Two drives of a welding station each have a spur pinion on a keyed gearbox shaft. This part keeps the pinion, and its key, from working off the end.

Requirements:
- The shaft is 40 mm in diameter and ends 0.5 mm inside the pinion's face. It has an M10 thread in its centre for a button-head screw, whose head is 18 mm across and 5.5 mm high.
- The pinion's keyway is 12 mm wide and reaches 23.3 mm from the axis. The tooth roots lie at least 38.7 mm from the axis, and the mesh must stay free.
- In one drive a plate turns past 14 mm in front of the pinion's face.
- Spur teeth give no steady thrust, but the drives reverse often.
- The same part serves both drives: 100 a year.

The part has to bear on the pinion and not on the shaft, which lies 0.5 mm deeper. A flat disc does that: the screw pulls it against the pinion's face and so holds the pinion on its shoulder. The pull must be light, though. Over the 40 mm bore, 3 mm of S235 starts to yield at about 1.6 kN and gives way at about 6 kN, while an M10 screw at its usual torque pulls with over 20 kN and would dish the disc onto the shaft. So the screw is tightened to only 3 N m, which gives about 1.5 kN and is enough without steady thrust. Thread locker keeps it from turning loose as the drives reverse.

Its diameter of 50 mm covers the 40 mm bore and passes the keyway's corners by 0.9 mm, so the key is shut in as well. The edge stays almost 14 mm inside the tooth roots. At 3 mm thick, with the 5.5 mm screw head on top, it takes 8.5 of the 14 mm in front of the pinion and leaves 5.5 mm to the turning plate. The 10.5 mm hole lets the M10 screw centre it closely enough.

It is laser-cut from S235 sheet, since it needs no machined face. Tumbling takes off the burr that would tilt it, and zinc protects it.

The part in build123d (millimetres):

```python
"""Pinion washer."""

from build123d import *

PINION_WASHER = (10.5, 50, 3)


def turned(profile, plane=Plane.XY, mode=Mode.ADD):
    """Revolves a profile of (diameter, z) about the plane's normal."""
    section = Face(Wire.make_polygon([plane.from_local_coords((d / 2, 0, z)) for d, z in profile]))
    revolve(section, Axis(plane.origin, plane.z_dir), mode=mode)


def band(inner, outer, z0, z1, mode=Mode.ADD):
    turned([(inner, z0), (outer, z0), (outer, z1), (inner, z1)], mode=mode)


def make_washer(bore_d, outer, thickness):
    with BuildPart() as washer:
        band(bore_d, outer, 0, thickness)
    return washer.part


result = make_washer(*PINION_WASHER)
```
